We need a cover for one half of the opening round a robot arm's foot, in the sloping top of a cabinet. The arm is already standing when the cover goes on, and a technician must be able to lift it off without tools.

Datum: the foot's axis at the deck surface. The opening is a 207 mm circle merged with a slot 61 mm along X and 261 mm along Y. The slot's corners have 15.5 mm radii, and 8.5 mm blends join it to the circle. The foot is 112 mm across and does not turn. Above it the arm overhangs the deck, nowhere less than 12 mm above the surface. Your half is the +Y side; an identical cover closes the other.

Two flat steel screw heads, 11 mm across, support it at X ±40, Y 80. They are adjustable and nominally 5 mm below the deck surface. The cover must lie flush. It bears only a hand's pressure, is wiped free of gel, and must be V-0 rated, as mains units lie below. 400 a year.

The supports sit 5 mm below the surface, so 5 mm sheet lies flush without any step or rib. ABS V0 meets the flame rating and wipes clean. A flat piece like this is milled from sheet, face down; 400 a year do not call for a mould.

The outline follows the opening with a 1.5 mm gap all round. The inner edge is a 120 mm circle, 4 mm clear of the foot. The straight edge stops 0.375 mm short of the centre line, which leaves 0.75 mm between the halves. Being split there, each half slides in from the side under the standing arm.

Two blind pockets in the underside, 10.1 mm across and 3 mm deep, take glued 10 × 3 mm magnets that hold on the steel screw heads. They leave 2 mm of plastic, so neither magnet shows from above.

The screw heads alone do not make the cover bear a hand: both lie on one line, Y 80, and even with 20 N of pull per magnet, about 3 N on the straight edge or 5 N on the far end in the slot tilts it off them. So the deck's designer is asked for a ledge all round the opening, 5 mm below the surface and 6.5 mm wide, which reaches 5 mm under the cover. It carries the whole outer edge, right to the ends of the straight edge, so a press anywhere falls between supports. The screw heads are set level with it. Until the deck has this ledge, the cover tips under a hand, so none is made before the ledge is settled.

As a press can then no longer tip the cover up, a 15 mm wide pull tape of V-0 rated glass cloth, coated so that gel wipes off, is glued under the inner edge, over a length of 25 mm, at the +X side close by the straight edge. Its end stands 10 mm out of the gap by the foot, 2 mm below the arm at its lowest. Pulled there, the cover tilts about a slanting line at the slot's far corner on the -X side and comes off the magnets at about 14 N (40 N × 49 mm / 141 mm), so no tool is needed. The model shows the cover alone, without ledge or tape.

CAD program (CadQuery, mm):

```python
"""Deck plate."""

import math
import cadquery as cq

BOND = 0.1
SHELL_WALL = 5
DECK_PLATE_D, DECK_EARS, DECK_HOLE_D, SEAM = 204, (58, 258), 120, 1.5
MAGNET_D, MAGNET_H = 10, 3
DECK_POSTS = [(u, y) for y in (-80, 80) for u in (-40, 40)]


def deck_plate_blank():
    ears = cq.Workplane("XY").box(*DECK_EARS, SHELL_WALL, centered=(True, True, False)).edges("|Z").fillet(14)
    return (
        cq.Workplane("XY")
        .circle(DECK_PLATE_D / 2)
        .extrude(SHELL_WALL)
        .union(ears)
        .edges("|Z")
        .filter(lambda e: abs(math.hypot(e.Center().x, e.Center().y) - DECK_PLATE_D / 2) < 0.01 and abs(e.Center().y) > 1)
        .fillet(10)
    )


def make_deck_plate():
    """Half of the flush plate that closes the deck round the arm's foot. Its underside is at Z = 0, so the deck surface is at Z = 5.
    Its outer edge needs a ledge on the deck; a pull tape is glued under the inner edge, at +X by the straight edge. Neither is modelled."""
    foot = cq.Workplane("XY").circle(DECK_HOLE_D / 2).extrude(SHELL_WALL)
    half = (
        cq.Workplane("XY", origin=(0, SEAM / 4, 0))
        .box(2 * DECK_PLATE_D, DECK_EARS[1], 4 * SHELL_WALL, centered=(True, False, True))
    )
    magnets = cq.Workplane("XY").pushPoints(DECK_POSTS[2:]).circle((MAGNET_D + BOND) / 2).extrude(MAGNET_H)
    return deck_plate_blank().cut(foot).intersect(half).cut(magnets)


result = make_deck_plate()
```
